A crank in a walking robot's calf moves the heel through this link, which pushes and pulls with up to 2.0 kN. At each end it holds the outer ring of a spherical bearing, 16 mm across and 4 mm wide, with the two bearing centres 179 mm apart and their axes parallel; the rings must not be able to slip out toward one side. As the ankle moves, a fixed drum of 28.5 mm radius beside the link reaches forward across the straight line between the centres, from 7 mm at a point 34 mm below the upper one to 21 mm at 95 mm, and another drum of 31.5 mm radius stays centred 43 mm from the upper bearing. The link is in plain sight, gets kicked, and 400 are needed a year.

A straight bar would hit the drum, so the link is an arc that bows 34 mm forward. With a width of 16 mm its inner edge stands 26 mm out, 5 mm clear of the drum where that reaches farthest, and about 3.5 mm when a full pull straightens the link by 1.5 mm. At the other end of the travel the drum comes within 1.3 mm of the bar, or 0.9 mm under a full pull, and 0.9 mm of the upper eye. The bar clears the upper drum by over 1 mm. Its front edge has one tight spot: with the toes and the foot's outer side both fully up, it would catch the head of the ankle's pin by about 0.7 mm. The controller must therefore hold that sideways tilt to 20° whenever the toes are up by more than 40°, which leaves over 1 mm there.

The bow turns the push into bending, and this sets the width. In a bar 12 mm wide that bows 32 mm, 2,000 N × 32 mm on a section of 142 mm³ would give 450 MPa, and 30 more from the direct load. A full push would also bend that link 4 mm farther out, and 2,000 N × 4 mm on the same section adds 56 MPa. That makes about 540 MPa, and even 7075 yields at about 500: the link would bend for good at this one extreme. At 16 mm the section is 254 mm³, and a full push bends the link only 1.6 mm farther out: 2,000 N × 35.6 mm gives 280 MPa, and the direct load 23 more, about 300 MPa in all. That still calls for 7075, as 6061 yields at about 275.

The link is milled, 6 mm thick, with a shallow flute on each face that stops about 18 mm short of the bearing centres. The eyes have a radius of 10.5 mm, which passes the upper drum with 1 mm to spare. Each ring is bonded in a 16.03 mm seat against a 1 mm shoulder, which closes one side. The link is anodised orange.

The part in build123d (millimetres):

```python
"""Long link."""

from collections import namedtuple
from build123d import *

Y = Vector(0, 1, 0)
AnkleDrive = namedtuple("AnkleDrive", "name x z side link bow")
ANKLE_DRIVES = (AnkleDrive("upper", -9, -103, 1, 179, 34), AnkleDrive("lower", -11, -165, -1, 106, 14))
LINK_W = 16  # at 12 a full push would bend the long link for good
LINK_T = 6
LINK_EYE = 10.5
BALL_RING_D = 16
BALL_RING_W = 4
BALL_SEAT, BALL_SHOULDER = BALL_RING_D + 0.03, 14.4  # retaining compound holds each ring against its shoulder, with about 3 kN


def disc(r, u=0, v=0):
    with BuildSketch() as sketch:
        with Locations((u, v)):
            Circle(r)
    return sketch.sketch


def blended(radius, *sketches, less=()):
    """Sketches joined into one, their inside corners rounded for the cutter."""
    with BuildSketch() as result:
        for sketch in sketches:
            add(sketch)
        for sketch in less:
            add(sketch, mode=Mode.SUBTRACT)
        face = result.face()
        ring = [Vector(0.3, 0).rotate(Axis.Z, 7 + 10 * k) for k in range(36)]
        inside = [v for v in result.vertices() if sum(face.is_inside(Vector(v) + step) for step in ring) > 19]
        if inside:
            fillet(inside, radius)
    return result.sketch


def across(sketch, y0, y1, mode=Mode.ADD):
    """Extrudes a sketch in (x, z) from y0 to y1."""
    extrude(Plane.XZ.offset(-min(y0, y1)) * sketch, amount=abs(y1 - y0), dir=Y, mode=mode)


def posts(seats, d, start, end, mode=Mode.ADD):
    """A cylinder at each seat (point, way), from start to end along the way."""
    with Locations(*[Plane(Vector(at) + way * (start + end) / 2, z_dir=way) for at, way in seats]):
        Cylinder(d / 2, abs(end - start), mode=mode)


def bores(seats, d, start, end):
    posts(seats, d, start, end, Mode.SUBTRACT)


drive = ANKLE_DRIVES[0]

length, bow = drive.link, drive.bow
with BuildLine() as spine:
    ThreePointArc((0, 0), (bow, -length / 2), (0, -length))
arc = spine.edge()
with BuildSketch() as bar:
    SlotArc(arc, LINK_W)
with BuildSketch() as flute:
    SlotArc(arc.trim(20 / arc.length, 1 - 20 / arc.length), 4.5)
with BuildPart() as link:
    across(blended(6, bar.sketch, disc(LINK_EYE), disc(LINK_EYE, 0, -length)), -LINK_T / 2, LINK_T / 2)
    for side in (1, -1):
        across(flute.sketch, side * (LINK_T / 2 - 0.8), side * LINK_T, Mode.SUBTRACT)
    for z in (0, -length):
        bores([((0, 0, z), Y)], BALL_SEAT, -BALL_RING_W / 2, LINK_T)
        bores([((0, 0, z), Y)], BALL_SHOULDER, -LINK_T, 0)
    bores([(((arc @ t).X, 0, (arc @ t).Y), Y) for t in (1 / 3, 2 / 3)], 2.4, -LINK_T, LINK_T)

result = link.part
```
